With this small handle the user of a lever hoist chooses between lifting, neutral and lowering, often in gloves. It sits on the end of a 10 mm shaft that stands 10 mm into it, and turns 26 degrees to each side of the middle. The turning effort is that of a light spring detent.

On one side, a handwheel of 42.4 mm radius turns about an axis 55 mm from the shaft; the lever's grip is on the other side. A flat collar, 22 mm in diameter, lies 0.3 mm beneath the handle. It has to survive rain and being dropped. We need 20,000 a year.

The pointer reaches 39 mm from the shaft toward the grip, away from the handwheel, which gives a thumb some leverage and shows the position at a glance. The round boss is 19.6 mm across at its foot and so clears the handwheel by 2.8 mm. The whole handle is 18 mm high.

It is a zinc die casting, so I keep the walls even: the pointer is 8.6 mm wide and cored from below, which leaves about 2 mm round the core. The sides taper by 1 degree and the top edges are rounded by 0.8 mm.

The bore is cast undersize and finished to 10.1 mm, 11 mm deep, so the shaft never touches its end. A 3 mm cross hole, 5.5 mm up, takes a spring pin through boss and shaft. An 18 mm pin stays just below the surface on both sides.

The model, in CadQuery:

```python
"""Selector."""

import math

import cadquery as cq

SELECTOR_SHAFT_D = 10
SELECTOR_D, SELECTOR_H, SELECTOR_L, SELECTOR_W, SELECTOR_PIN, SPRING_PIN_D = 19, 18, 39, 8, 5.5, 3


def oval(r, straight=0):
    plan = cq.Workplane("XY")
    return plan.slot2D(2 * straight + 2 * r, 2 * r, 90) if straight else plan.circle(r)


def drafted(plan, height, angle, edge=0):
    part = plan.extrude(height, taper=angle)
    if edge:
        part = part.faces(">Z").edges().fillet(edge)
    return part


SELECTOR_BORE = 11


def selector_casting():
    r = SELECTOR_D / 2 + 0.3
    half = SELECTOR_W / 2 + 0.3
    blend = 2
    # The blend between hub and lever touches the lever at (half, y) and the hub at (hub_x, hub_y)
    y = -math.sqrt((r + blend) ** 2 - (half + blend) ** 2)
    hub_x = (half + blend) * r / (r + blend)
    hub_y = y * r / (r + blend)

    outline = (
        cq.Workplane("XY")
        .moveTo(half, half - SELECTOR_L)
        .lineTo(half, y)
        .tangentArcPoint((hub_x, hub_y), relative=False)
        .threePointArc((0, r), (-hub_x, hub_y))
        .tangentArcPoint((-half, y), relative=False)
        .lineTo(-half, half - SELECTOR_L)
        .threePointArc((0, -SELECTOR_L), (half, half - SELECTOR_L))
        .close()
    )
    lever_pocket = drafted(oval(SELECTOR_W / 2 - 1.8, SELECTOR_L / 2 - 6.8), SELECTOR_H - 3, 2, 0.8)
    shaft_pocket = drafted(oval(SELECTOR_SHAFT_D / 2 - 0.3), SELECTOR_H - 3, 2, 0.8)
    return (
        drafted(outline, SELECTOR_H, 1, 0.8)
        .cut(lever_pocket.translate((0, -SELECTOR_L / 2 - 2.5, 0)))
        .cut(shaft_pocket)
    )


bore = cq.Workplane("XY").circle(SELECTOR_SHAFT_D / 2 + 0.05).extrude(SELECTOR_BORE)
pin = cq.Workplane("YZ", origin=(0, 0, SELECTOR_PIN)).circle(SPRING_PIN_D / 2).extrude(15, both=True)

result = selector_casting().cut(bore).cut(pin)
```
